Each link of a rover's track needs a gripping sole, 26,000 a year. The loaded rover weighs 4.9 kg and turns on the spot by skidding, on hard floors and short carpet.

Datum: the centre of the link's flat underside.

- The underside is a strip 18 mm long and 50.5 mm wide. From each end six tongues, 4 mm wide at 8.5 mm pitch, reach out to 13.6 mm from the centre. They alternate with the next link's tongues, 0.25 mm away.
- The link is moulded polypropylene.
- The sole may be 4 to 7 mm thick.
- Links hinge 13.6 mm from the centre, 4.4 mm above the underside. They bend apart by 30 degrees round the sprocket, and bend the other way over sills, where neighbouring soles must not jam.
- Skidding pulls sideways on it, so it must not peel off.

Grip and a lasting bond decide this one. It is a thermoplastic rubber moulded straight onto the link as a second shot, so there is no gluing of 26,000 soles.

A continuous skin, 1.2 mm thick, covers the whole underside, tongues included, and gives the bond its area. It stays 0.05 mm inside the link's edge, clear of the next link.

Blocks 4.4 mm high stand on the skin, 5.6 mm in all. They are 4.9 mm squares turned 45 degrees, in four rows, so they offer edges to a pull both along the track and across it in a skid turn. Corners of 0.8 mm and 3 degrees of draft let them leave the mould.

Each tongue carries a narrow finger, which takes the grip out to the hinges. Its end leans back 18 degrees, so neighbouring soles have room when the track bends backwards over a sill.

The model, in CadQuery:

```python
"""Tread. The origin is midway between the link's two hinge pins, 4.4 mm above the datum on its underside; x runs along the track, and the sole faces -z."""

import math
import cadquery as cq

PITCH = 27.2
TRACK_W = 50.8
RIBS = 6
RIB_PITCH = TRACK_W / RIBS
KNUCKLE_R = 4.4
KNUCKLE_GAP = 0.25
KNUCKLE_W = RIB_PITCH / 2 - KNUCKLE_GAP
FLOOR_HALF = 9.0  # half the floor's length between the knuckles
TREAD_T = 5.6
TREAD_SKIN = 1.2
BLOCK, BLOCK_CORNER = 4.9, 0.8  # side of a tread block at its foot
BLOCK_DRAFT = 3
EDGE_DRAFT = 1
FINGER_FOOT, FINGER_DRAFT = 3.7, 6
FINGER_END, FINGER_SLOPE = 13.2, 18


def tan(degrees):
    return math.tan(math.radians(degrees))


KNUCKLE_Y = [(k + 0.25) * RIB_PITCH - TRACK_W / 2 for k in range(RIBS)]  # at the link's -x end; the other end is this turned round


def make_floor(inset=0.0):
    """The link's floor: a strip across the track, with a tongue under each knuckle."""
    return (
        cq.Workplane("XY", origin=(0, 0, -KNUCKLE_R))
        .rect(2 * (FLOOR_HALF - inset), TRACK_W - KNUCKLE_GAP - 2 * inset)
        .extrude(-TREAD_SKIN, taper=EDGE_DRAFT)
        .pushPoints([(s * -PITCH / 4, s * y) for s in (1, -1) for y in KNUCKLE_Y])
        .rect(PITCH / 2 - 2 * inset, KNUCKLE_W - 2 * inset)
        .extrude(-TREAD_SKIN, taper=EDGE_DRAFT)
    )


def make_tread():
    """Four rows of square blocks at 45 degrees, and a bevelled finger on each knuckle."""
    foot = -KNUCKLE_R - TREAD_SKIN
    high = TREAD_T - TREAD_SKIN
    row = RIB_PITCH / 2

    point, half = 1.5 * row + 0.7, FINGER_FOOT / 2
    slope = tan(FINGER_SLOPE)
    bevel = (
        cq.Workplane("XZ")
        .polyline([
            (-FINGER_END - slope, foot + 1),
            (-FINGER_END - slope, foot - high - 1),
            (-FINGER_END + (high + 1) * slope, foot - high - 1),
        ])
        .close()
        .extrude(FINGER_FOOT, both=True)
    )
    finger = (
        cq.Workplane("XY", origin=(0, 0, foot))
        .polyline([(-point, 0), (-point - half, half), (-FINGER_END, half), (-FINGER_END, -half), (-point - half, -half)])
        .close()
        .extrude(-high, taper=FINGER_DRAFT)
        .cut(bevel)
    )
    fingers = (
        cq.Workplane("XY")
        .pushPoints([(0, y) for y in KNUCKLE_Y])
        .eachpoint(lambda loc: finger.val().moved(loc))
        .combine()
    )

    block = (
        cq.Workplane("XY", origin=(0, 0, foot))
        .placeSketch(cq.Sketch().rect(BLOCK, BLOCK, angle=45).vertices().fillet(BLOCK_CORNER))
        .extrude(-high, taper=BLOCK_DRAFT)
    )
    bounds = (
        cq.Workplane("XY", origin=(0, 0, foot))
        .rect(2 * FLOOR_HALF - 0.3, TRACK_W - KNUCKLE_GAP - 0.3)
        .extrude(-high, taper=BLOCK_DRAFT)
    )
    blocks = (
        cq.Workplane("XY")
        .pushPoints([(s * x * row, s * y) for s in (1, -1) for x in (-0.5, 1.5) for y in KNUCKLE_Y])
        .eachpoint(lambda loc: block.val().moved(loc))
        .combine()
        .intersect(bounds)
    )

    return (
        make_floor(0.05)
        .union(blocks)
        .union(fingers)
        .union(fingers.rotate((0, 0, 0), (0, 0, 1), 180))
    )


result = make_tread()
```
